A safety switch that cuts off an overheating immersion heater must sit beside the heater's flange and lift out with it.

- Datum: the middle of the flange's top face. The flange is stainless steel, 130 mm across and 8 mm thick.
- A cap covers the top face right out to the rim. The tank's lid lies 2 mm under the flange.
- The switch's threaded neck, M10 × 1 and 9 mm long, points right. Its axis is 85 mm ahead of the datum and 29 mm above it. The shoulder behind the neck is 13 mm to the right of the datum.
- A nut 4 mm thick goes on the neck.
- The switch's body is 34 mm long, 36 high and 26 deep, and weighs 65 g.
- The reset button is in the neck. A thumb pushes it leftward with up to 30 N.
- Warm, sometimes damp air.
- 400 needed each year.

With the cap on top and the lid just below, only the flange's rim is free to hold anything. The bracket is a flat plate standing on edge, whose foot meets that rim. The foot is 6 mm high and stays 1 mm inside both faces of the flange, clear of cap and lid.

No bend is needed, so the outline and the 10.5 mm hole are laser-cut in one go. The plate is stainless steel 304, like the flange it is welded to. Its upper part is 30 mm wide, and its lower front corner is cut off.

The thumb sets the thickness, because it pushes across the plate. At the 6 × 3 mm foot it bends the steel with 30 N × 21 mm, or 71 MPa, and twists it with 30 N × 33 mm, or 75 MPa. Combined, that is about 150 MPa, below the yield of some 210. A 2 mm plate would pass 300. Plate and nut take 7 mm of the 9 mm neck.

The model, in build123d:

```python
"""Limiter bracket. Its foot is welded to the flange's rim, below the cap's brim, so that the limiter lifts out with the heater.
The origin is on the neck's axis, at the switch's shoulder; x points rearward, y up and z right."""

import math
from build123d import *

Z = Vector(0, 0, 1)
CUT = Mode.SUBTRACT
M10 = (10, 1.5)
FLANGE_T = 8
HEATER_FLANGE = 130
LIMITER = (85, 29)
LIMITER_SIZE = (34, 36, 26)
LIMITER_PLATE = (30, 3)
GLAND_PLAY = 0.5


def rod(d, zs, *places, mode=Mode.ADD):
    with Locations(*(place * Pos(0, 0, sum(zs) / 2) for place in places or [Pos()])):
        Cylinder(d / 2, max(zs) - min(zs), mode=mode)


def bore(d, zs, *places):
    rod(d, zs, *places, mode=CUT)


def contour(*profile):
    """A face through these points; a third number rounds that corner or, if negative, chamfers it."""
    with BuildSketch(mode=Mode.PRIVATE) as face:
        Polygon(*(point[:2] for point in profile), align=None)
        for u, v, size in (point for point in profile if len(point) == 3):
            (fillet if size > 0 else chamfer)(face.vertices().sort_by_distance((u, v, 0))[0], abs(size))
    return face.sketch


(wide, t), (ahead, above) = LIMITER_PLATE, LIMITER
half, rim, foot = wide / 2, ahead - math.sqrt(HEATER_FLANGE**2 - LIMITER_SIZE[2] ** 2) / 2, (1 - above - FLANGE_T, -above - 1)
with BuildPart() as bracket:
    extrude(contour((rim, foot[0]), (rim, foot[1]), (half, foot[1], 2), (half, half, 4), (-half, half, 4), (-half, -half, 4), (4, foot[0], 4)), t, dir=Z)
    bore(M10[0] + GLAND_PLAY, (0, t))

result = bracket.part
```
